Each axis of a drone's camera mount has a flat motor, and this housing fixes the motor to the end of a tube. 180 a year; one design serves all three axes.

Datum: where the motor's axis crosses the tube's axis.
- Motor: 70 diameter, base at −16, turning face at +20; four M3 threads on a 46 circle in the base; a plug 11 deep under the base, its corners up to 18 from the axis.
- Tube: 25 diameter, its end 48 from the motor's axis, with a 3.4 mm cross hole at 62. Motor leads pass between the tube and the housing's underside.
- Cover below: 77 diameter, four M3 screws on a 65 circle. A channel in it runs out toward the tube and meets the leads 43 from the motor's axis.
- A 4 mm stop pin, parallel to the motor's axis, 43.1 from it on the tube's side.
- Load: 50 N m tips the motor's face away from the tube in a landing.
- Dust.

The motor needs a stiff seat and cover, and the tube a socket, so I mill a cup and socket in one piece from 6061 plate.

The cup is 77 mm outside with a 73 mm bore: 1.5 mm of air around the motor and a 2 mm wall. It ends at +18, so the motor's turning face stands 2 mm clear. The 4 mm floor has a 37 mm opening for the plug.

The socket takes 28 mm of tube with 0.1 mm a side for glue, and an M3 cross screw backs the bond. A 20 mm bore runs on behind the tube's end and meets an 8 mm hole from below, so the leads turn from the tube to the underside.

A 2 mm rim cannot pass 50 N m to the socket alone. Two haunches, 14 mm high, lead from the rim into it. I estimate about 160 MPa there in a landing, still to be load-tested. The stop pin is pressed into the metal above the lead bore, just outside the cup.

The part in OpenSCAD (millimetres):

```openscad
// Gimbal housing. The cup of each gimbal motor, with a socket for its tube toward -x. Two haunches lead the overhung load from its rim into the socket.

$fn = 192;
eps = 0.01;

CLEAR_3 = 3.4;  // ISO 273 medium
BOND = 0.2;  // glue line
PRESS = 0.03;  // interference of a press fit
STRUT_d = 25;
GIMBAL_roll = 45;
STOP_pin = 4;
STOP_d = 7;

CUP_d = 77;
CUP_bore = 73;
CUP_bottom = 20;
CUP_floor = 4;
CUP_rim = 18;
CUP_tail = 32;
CUP_seat = 48;
CUP_mouth = 76;
CUP_bolt = 62;
CUP_lead = 42;
CUP_cover_circle = 65;
CUP_spot = 14;

// from the tube's socket to the cup's rim
HAUNCH_h = 14;
HAUNCH_angle = 120;

TORQUER_circle = 46;
BEAM_middle = 54;
STOP_R = (BEAM_middle + STOP_d) / 2 / cos(GIMBAL_roll);

half = CUP_tail / 2;
x = CUP_d / 2 * cos(HAUNCH_angle);
y = CUP_d / 2 * sin(HAUNCH_angle);

module bolt_circle(d, start = 0) {
    for (k = [0:3])
        rotate(start + 90 * k) translate([d / 2, 0, 0]) children();
}

module plan() {
    offset(r = -8) offset(delta = 8) {
        circle(d = CUP_d);
        translate([-CUP_seat, -half - 1]) square([CUP_seat, 2 * (half + 1)]);
    }
}

module haunches() {
    translate([0, 0, CUP_rim - HAUNCH_h])
        linear_extrude(HAUNCH_h)
            polygon([[-CUP_seat, half + 1], [-CUP_seat, -half - 1], [x, -y], [x, y]]);
}

// A hole through the cup's floor
module floor_hole(d) {
    translate([0, 0, -CUP_bottom - eps]) cylinder(d = d, h = CUP_floor + 2 * eps);
}

// A bore along the tube, from the socket's mouth
module tube_bore(d, depth) {
    translate([-CUP_mouth - eps, 0, 0]) rotate([0, 90, 0]) cylinder(d = d, h = depth + eps);
}

difference() {
    union() {
        translate([0, 0, -CUP_bottom]) linear_extrude(CUP_bottom + CUP_rim) plan();
        haunches();
        translate([-CUP_mouth, 0, 0]) rotate([0, 90, 0])
            cylinder(d = CUP_tail, h = CUP_mouth - CUP_seat + eps);
    }

    translate([0, 0, CUP_floor - CUP_bottom])
        cylinder(d = CUP_bore, h = CUP_rim + CUP_bottom - CUP_floor + eps);

    tube_bore(STRUT_d + BOND, CUP_mouth - CUP_seat);
    tube_bore(20, CUP_mouth - CUP_d / 2);

    // Lead
    translate([-CUP_lead - 1, 0, -CUP_bottom - eps]) cylinder(d = 8, h = CUP_bottom - 8 + eps);

    // Clamping bolt: clearance and spot face toward -y, thread toward +y
    translate([-CUP_bolt, 0, 0]) {
        rotate([90, 0, 0]) cylinder(d = CLEAR_3, h = half + eps);
        translate([0, -CUP_spot, 0]) rotate([90, 0, 0]) cylinder(d = 6.5, h = half);
        rotate([-90, 0, 0]) cylinder(d = 3, h = half + eps);
    }

    floor_hole(37);
    bolt_circle(TORQUER_circle) floor_hole(CLEAR_3);
    bolt_circle(CUP_cover_circle, 45) floor_hole(3);

    // Stop pin
    translate([-STOP_R, 0, 0]) cylinder(d = STOP_pin - PRESS, h = CUP_rim + eps);
}
```
